This is the floor of a 12 kg benchtop laboratory instrument, 1,000 a year. Datum: x from the middle, y rearwards from the front bezel's rear edge, z up from the floor's underside.

- Side plates: inner faces at x ±79, M4 screws from outside at y 30, 130, 230, z 12.
- Bezel: 3.5 mm tapping screws driven forwards at x ±70, z 13, clamping at y 0.
- Rear panel: inner face at y 257.5.
- Side covers fold under the floor: M3 screws from below at x ±70, y 50, 130, 210.
- Four rubber feet with M4 studs: x ±60, y 19 and 238.
- M4 earth stud at (−45, 200); cable ties at (±30, 92).
- At least 1,700 mm² of air inlet in the front third.
- Wiped with 70% ethanol. Screws must hold with no access to loose nuts.

Everything here is a flat floor with upright edges to screw into, so one sheet of 1.9 mm DC01 steel, laser cut, folded and powder coated, does the job. Each foot carries only 12 × 9.81 / 4 = 29 N.

The side flanges stand 20 mm high with their outer faces at ±79, flat against the side plates. The front flange, 22 mm high, backs the bezel at y 0. The side flanges start 12 mm behind the front, so the bends never meet and the corners need no weld. The rear has no flange, as nothing screws to the floor there.

The holes for the M3 and M4 clinch nuts, pressed in before assembly, are 4.2 and 5.4 mm; the earth stud's is 4 mm. The bezel holes are plain, 3.9 mm. Seven slots of 70 × 4 mm give about 1,940 mm² for air, and pairs of small slots take the cable ties.

CAD program (CadQuery, mm):

```python
"""Base."""

import math

import cadquery as cq

DEPTH = 260
T_FRAME = 1.9
BASE_Z, FRAME_X, BACK = 19, 79, 257.5
FEET = [(s * 60, y) for s in (1, -1) for y in (19, 238)]
COVER_SCREWS = [(s * 70, y) for s in (1, -1) for y in (50, 130, 210)]
BASE_SCREWS = [(y, 31) for y in (30, 130, 230)]
BEZEL_SCREW_X, BEZEL_SCREW_ZS, BEZEL_HOLE = 70, (32, 322), 3.9
CABLE_X = 30
BASE_STUD = (-45, 200)
FLOOR_TIE_Y = 92
CLINCH_HOLE = {3: 4.2, 4: 5.4}
SIDES = (1, -1)


def flange(plane, length, height, t):
    """A square bend and its leg; the plane's origin is the middle of the outer edge, as if it were sharp."""
    r = 2 * t  # outer radius of the bend
    inner = r - t * math.sqrt(0.5)
    outer = r - r * math.sqrt(0.5)
    return (
        cq.Workplane(plane)
        .moveTo(r, 0)
        .lineTo(r, t)
        .threePointArc((inner, inner), (t, r))
        .lineTo(t, height)
        .lineTo(0, height)
        .lineTo(0, r)
        .threePointArc((outer, outer), (r, 0))
        .close()
        .extrude(length / 2, both=True)
    )


edge = FRAME_X - 2 * T_FRAME
floor = cq.Workplane("XY").box(
    2 * edge, BACK - 2 * T_FRAME, T_FRAME, centered=(True, False, False)
).translate((0, 2 * T_FRAME, 0))
front = flange(cq.Plane.named("YZ"), 2 * edge - 2, 22, T_FRAME)
side = flange(cq.Plane.named("XZ", origin=(-FRAME_X, DEPTH / 2, 0)), DEPTH - 24, 20, T_FRAME)
base = floor.union(front).union(side).union(side.mirror("YZ"))

# screw holes in the front and side flanges
base = (
    base.copyWorkplane(cq.Workplane("XZ"))
    .pushPoints([(s * BEZEL_SCREW_X, BEZEL_SCREW_ZS[0] - BASE_Z) for s in SIDES])
    .circle(BEZEL_HOLE / 2)
    .cutThruAll()
    .copyWorkplane(cq.Workplane("YZ"))
    .pushPoints([(y, z - BASE_Z) for y, z in BASE_SCREWS])
    .circle(CLINCH_HOLE[4] / 2)
    .cutThruAll()
)

# holes and cable tie slots in the floor
base = (
    base.copyWorkplane(cq.Workplane("XY"))
    .pushPoints(COVER_SCREWS)
    .circle(CLINCH_HOLE[3] / 2)
    .cutThruAll()
    .copyWorkplane(cq.Workplane("XY"))
    .pushPoints(FEET)
    .circle(CLINCH_HOLE[4] / 2)
    .cutThruAll()
    .copyWorkplane(cq.Workplane("XY"))
    .pushPoints([BASE_STUD])
    .circle(4 / 2)
    .cutThruAll()
    .copyWorkplane(cq.Workplane("XY"))
    .pushPoints([(s * CABLE_X + dx, FLOOR_TIE_Y) for s in SIDES for dx in (-3, 3)])
    .rect(2, 5)
    .cutThruAll()
)

# air inlet
base = (
    base.copyWorkplane(cq.Workplane("XY", origin=(0, 55, 0)))
    .rarray(1, 9, 1, 7)
    .slot2D(70, 4)
    .cutThruAll()
)

result = base
```
